Two ball screws pull one steel cross beam, and neither may be forced sideways by small errors in the beam. Each ball nut therefore has to shift a little on the beam's face while it pulls. Design what lies between nut and beam.

- Nut: 63 mm body; flange 93 across, cut to 70 between flats; eight 9 mm holes on a 78 circle, at 15 and 45 degrees either side of the long axis.
- Beam: flat milled face with a 65 mm bore.
- Shoulder screws of 8 mm pass through the nut's holes and let it float by 0.5.
- In lifting and lowering, each nut presses on the beam with 33 kN, and one with up to 63 when the load lies 100 to one side.
- The two nuts must share the load, though their faces won't lie exactly level.
- Greased, at 2 °C. Two per machine, 240 a year.

Steel on steel under 33 kN would gall, so I put a thin bronze washer in the joint. Phosphor bronze slides on greased steel, and it can be lapped by hand. That settles the sharing: one of the two pads is lapped at assembly until both screws pull alike.

It follows the nut's flange, so that the whole face bears: 93 across, and 72 between the flats, which covers the nut's 70 with 1 mm to spare on each side. With the bore and holes taken off, about 2000 mm² carries the load: 17 MPa, or 32 under the 63 kN.

The bore is 65, like the beam's, so the nut's body keeps its room to float. The eight holes are 8.3, close on the 8 mm shoulders, so the pad stays put and the nut slides on it. At 1.5 mm thick it is cut by laser and tumbled.

The model, in build123d:

```python
"""Nut pad. The nut's flange slides on it, greased. One of the two is lapped at assembly until both screws share the load."""

from math import cos, radians, sin
from build123d import *

UP = (0, 0, 1)
RIGHT = (1, 0, 0)
REAR = (0, 1, 0)
CUT = Mode.SUBTRACT


def at(point, way=UP):
    """A place whose z points along way: out of a hole, or toward a screw's head."""
    return Location(Plane(point, x_dir=REAR if way[0] else RIGHT, z_dir=way))


def polar(r, angle):
    return r * cos(radians(angle)), r * sin(radians(angle))


def moved(frame, places):
    return [frame * place for place in places]


NUT_D = 63
NUT_FLANGE = 93
NUT_FLATS = 70
NUT_HOLES = [at((*polar(39, a), 0)) for a in (-45, -15, 15, 45, 135, 165, 195, 225)]
NUT_ROOM, NUT_PAD_T, NUT_SHOULDER = 65, 1.5, (8, 16)  # ISO 7379 screws let each nut float by 0.5


def drill(d, depth, places):
    """Holes that run in from each place."""
    with Locations(*places):
        Cylinder(d / 2, depth, align=(Align.CENTER, Align.CENTER, Align.MAX), mode=CUT)


bore = NUT_ROOM
holes = NUT_SHOULDER[0] + 0.3
t = NUT_PAD_T

with BuildPart() as flange:
    with BuildSketch():
        Circle(NUT_FLANGE / 2)
        Rectangle(NUT_FLANGE, NUT_FLATS + 2 * (bore > NUT_D), mode=Mode.INTERSECT)
        Circle(bore / 2, mode=CUT)
    extrude(amount=t)
    drill(holes, t, moved(Pos(0, 0, t), NUT_HOLES))

result = flange.part
```
